Across the robot's chest runs a thin line of light that shows its state. Your part fills the slot and spreads the light of a row of LEDs. The slot is 96 mm long and 5 mm high with round ends, and sags by 3 mm in the middle. Datum is the chest's outer surface at the middle of the slot; toward the ends that surface falls back by about 4 mm. The chest wall is 2.4 mm thick. The light comes from a flat, straight adhesive strip, 90 x 5 x 1.6 mm, which your part must carry from behind. Visitors should see an even line, not dots, and feel no edge that catches a sleeve. Heat is slight, at 1 W. The yearly need is 300.

The strip is flat and the chest is curved, so the part has to be thick: about 10 mm in the middle and 6 at the ends. That depth helps, because the light of single LEDs mixes on its way out.

Such a thick, uneven bar would sink and trap bubbles if moulded. It is printed in resin instead, lying on its flat back.

The front follows the chest's curve and stands only 0.3 mm proud of it, too little to catch a sleeve. The outline has the slot's round ends and 3 mm sag, but is 0.15 mm smaller all round: 95.7 x 4.7 mm. The slot's own size would leave next to no gap, while a printed bar of this length varies by about 0.2 mm and the moulded slot by about 0.1. Together that is 0.3 mm, which the gaps at both ends take up. The bar is bonded into the wall. The plain back stands clear of the wall's inside, and gives the LED strip a flat face. If that face sagged with the slot, it wouldn't suit the strip, which is straight: in the middle and at the ends about 1.5 mm of the strip's 5 mm height would hang over the edge, and light would be lost there. Nor would anything stop the bar at its depth.

So the bar has a straight foot behind the wall, 100 x 12 mm, which laps the slot by at least 2 mm all round. The foot's front follows the wall's inside, with 0.1 mm between them for the glue, and so sets how far the bar stands out; its flat back carries the whole strip. The bar goes in from behind. The strip's own tape lies behind its LEDs, so the strip is bonded with its LEDs toward the foot, in clear neutral-cure silicone.

The part in FreeCAD (millimetres):

```python
"""Light diffuser, placed as on the robot: x runs across, -y to the front and z up from the floor. The brief's datum, on the chest's surface at the middle of the slot, is (0, -106.8, 894.5)."""

import math
import FreeCAD as App
import Part
from FreeCAD import Vector

DRAFT = 1.2


def row(z, x, y, full, mid=0):
    """One section of a skin. x and y are half sizes or (from, to); mid is the y of its widest line."""
    x, y = (v if isinstance(v, tuple) else (-v, v) for v in (x, y))
    return (z, *x, *y, full, mid)


TORSO_ROWS = (row(824, 96, (-93, 92), 0.74), row(860, 107, (-98, 98), 0.74), row(900, 114.5, (-101, 104), 0.74), row(950, 120.5, (-102, 108), 0.75), row(990, 124.5, (-100, 108), 0.76), row(1010, 127, (-98, 107), 0.76),
              row(1050, 127.5, (-94, 103), 0.72), row(1080, 127, (-91, 97), 0.6), row(1098, 125, (-88, 94), 0.5), row(1110, 112, (-85, 93), 0.56), row(1127, 101, (-70, 91), 0.6), row(1144, 95, (-46, 89), 0.62, 2),
              row(1165, 88, (-16, 85), 0.66, 13), row(1188, 77, (8, 78), 0.7, 28.8), row(1204, 60, (24, 70), 0.72, 40.8), row(1212, 38, (37, 60), 0.72, 47))
CHEST_SWELLS = (
    (((0, 878), (52, 880), (70, 888), (79, 915), (86, 975), (94, 1003), (111, 1026), (120, 1075), (116, 1110), (100, 1150), (0, 1150)), 6, 12),  # breastplate
    (((0, 984), (33, 986), (50, 996), (65, 1030), (83, 1075), (101, 1120), (104, 1170), (0, 1170)), -9, 20),  # V of the collar
    (((0, 1014), (22, 1014), (37, 1024), (55, 1056), (72, 1100), (82, 1150), (82, 1170), (0, 1170)), 4.5, 10),  # bib
)


def even(rows, step):
    """Rows at even steps, on curves that pass through the given ones and never overshoot them."""
    spans = [math.hypot(b[0] - a[0], max(abs(v - u) for u, v in zip(a[1:5], b[1:5]))) for a, b in zip(rows, rows[1:])]
    rates = [[(v - u) / h for u, v in zip(a, b)] for a, b, h in zip(rows, rows[1:], spans)]
    slopes = [rates[0], *([2 * p * q / (p + q) if p * q > 0 else 0 for p, q in zip(a, b)] for a, b in zip(rates, rates[1:])), rates[-1]]
    out, count = [], max(round(sum(spans) / step), 8)
    for i in range(count + 1):
        s, k = i * sum(spans) / count, 0
        while k < len(spans) - 1 and s > spans[k]:
            s, k = s - spans[k], k + 1
        t, h = s / spans[k], spans[k]
        out.append([(1 + 2 * t) * (1 - t) ** 2 * a + t * (1 - t) ** 2 * h * p + t * t * (3 - 2 * t) * b + t * t * (t - 1) * h * q for a, b, p, q in zip(rows[k], rows[k + 1], slopes[k], slopes[k + 1])])
    return out


def softened(points):
    """The line through points with its corners cut off, twice over."""
    for _ in range(2):
        points = [points[0], *((a[0] + t * (b[0] - a[0]), a[1] + t * (b[1] - a[1])) for a, b in zip(points, points[1:]) for t in (0.25, 0.75)), points[-1]]
    return points


def swell(x, z, swells):
    """How far the swells lift the skin at (x, z)."""
    lift, x = 0, abs(x)
    for points, height, blend in swells:
        inside, near, line = False, blend, softened(points)
        for (ax, az), (bx, bz) in zip(line, line[1:]):
            inside ^= (az > z) != (bz > z) and x < ax + (z - az) * (bx - ax) / (bz - az)
            t = min(max(((x - ax) * (bx - ax) + (z - az) * (bz - az)) / ((bx - ax) ** 2 + (bz - az) ** 2), 0), 1)
            near = min(near, math.hypot(x - ax - t * (bx - ax), z - az - t * (bz - az)))
        lift += inside * height * (1 - math.cos(math.pi * near / blend)) / 2
    return lift


def spaced(curve, count):
    """Points that divide a curve into count pieces of equal length."""
    start, length = curve.FirstParameter, curve.length()
    return [curve.value(curve.parameterAtDistance(length * (k / count), start)) for k in range(count + 1)]


def section(z, x0, x1, y0, y1, full, mid, swells):
    """Four arcs from the widest line to the crests; they lean in from that line by the draft."""
    centre, arcs = (x0 + x1) / 2, []
    for x, y in ((x1, y1), (x0, y1), (x0, y0), (x1, y0)):
        corner = x - math.copysign(math.tan(math.radians(DRAFT)) * full * (y - mid), x - centre)
        arc = Part.BezierCurve()
        arc.setPoles([Vector(x, mid, z), Vector(corner, mid + full * (y - mid), z), Vector(centre + full * (corner - centre), y, z), Vector(centre, y, z)])
        arcs.append(arc)
    half = [Vector(p.x, p.y - swell(p.x, z, swells) * min((mid - p.y) / 30, 1), z) for p in spaced(arcs[3], 36)]
    points = half + [Vector(-p.x, p.y, z) for p in half[-2::-1]]
    front = Part.BSplineCurve()
    front.interpolate(Points=points, Parameters=[float(k) for k in range(len(points))])
    return Part.Wire([arcs[0].toShape(), arcs[1].toShape(), front.toShape()])


LIGHT_BAR, LIGHT_Z, LIGHT_SAG, LIGHT_BACK = (96, 5), 896, 3, -97
LIGHT_GAP = 0.15  # all round the bar in its slot
WALL, GLUE = 2.4, 0.1  # the chest's wall, and the glue between it and the foot
FOOT = (100, 12, 3)  # width, height, corner radius


def chest_point(x, z):
    """The point of the chest's skin that lies at x and z."""
    at = min(even(TORSO_ROWS, 1), key=lambda r: abs(r[0] - z))
    front = max(section(*at, CHEST_SWELLS).Edges, key=lambda e: e.Length).Curve
    return Vector(x, min(spaced(front, 400), key=lambda p: abs(p.x - x)).y, z)


def light_outline(grow, y):
    """The bar's curved slot shape with round ends, as a face at y."""
    half, r = (LIGHT_BAR[0] - LIGHT_BAR[1]) / 2, LIGHT_BAR[1] / 2 + grow
    low, high = LIGHT_Z - LIGHT_SAG / 2, LIGHT_Z + LIGHT_SAG / 2
    radius = (half ** 2 + LIGHT_SAG ** 2) / (2 * LIGHT_SAG)
    a, b = half / radius, (radius - LIGHT_SAG) / radius  # sine and cosine of half the arc's angle
    bottom_left, bottom_right = (Vector(s * (half + a * r), y, high - b * r) for s in (-1, 1))
    top_left, top_right = (Vector(s * (half - a * r), y, high + b * r) for s in (-1, 1))
    left, right = (Vector(s * (half + b * r), y, high + a * r) for s in (-1, 1))
    arcs = [
        Part.Arc(bottom_left, Vector(0, y, low - r), bottom_right),
        Part.Arc(bottom_right, right, top_right),
        Part.Arc(top_right, Vector(0, y, low + r), top_left),
        Part.Arc(top_left, left, bottom_left),
    ]
    return Part.Face(Part.Wire([arc.toShape() for arc in arcs]))


def light_foot():
    """Lies behind the chest's wall and follows its inside; its rows stand as far apart as the chest's own."""
    inset, (width, high, radius) = WALL + GLUE, FOOT
    rows = [r for r in even(TORSO_ROWS, 6) if abs(r[0] - LIGHT_Z) < 12]
    room = Part.makeLoft([section(z, x0 + inset, x1 - inset, y0 + inset, y1 - inset, full, mid, CHEST_SWELLS) for z, x0, x1, y0, y1, full, mid in rows], True, True)
    depth = LIGHT_BACK + 130
    block = Part.makeBox(width, depth, high, Vector(-width / 2, -130, LIGHT_Z - high / 2))
    block = block.makeFillet(radius, [e for e in block.Edges if abs(e.Length - depth) < 1e-6])
    return block.common(room)


half = LIGHT_BAR[0] / 2
edge, middle = (round(chest_point(x, LIGHT_Z).y - 0.3, 1) for x in (half, 0))
bottom = LIGHT_Z - LIGHT_BAR[1]
front_left, front_right = Vector(-half, edge, bottom), Vector(half, edge, bottom)
front = Part.Arc(front_left, Vector(0, middle, bottom), front_right).toShape()
back = Part.makePolygon([front_right, Vector(half, LIGHT_BACK, bottom), Vector(-half, LIGHT_BACK, bottom), front_left])
diffuser = Part.Face(Part.Wire([front, *back.Edges])).extrude(Vector(0, 0, 2 * LIGHT_BAR[1]))
diffuser = diffuser.common(light_outline(-LIGHT_GAP, -130).extrude(Vector(0, 40, 0)))
diffuser = diffuser.fuse(light_foot()).removeSplitter()  # stops the bar at its depth, and carries the straight LED strip

result = diffuser
Part.show(result)
```
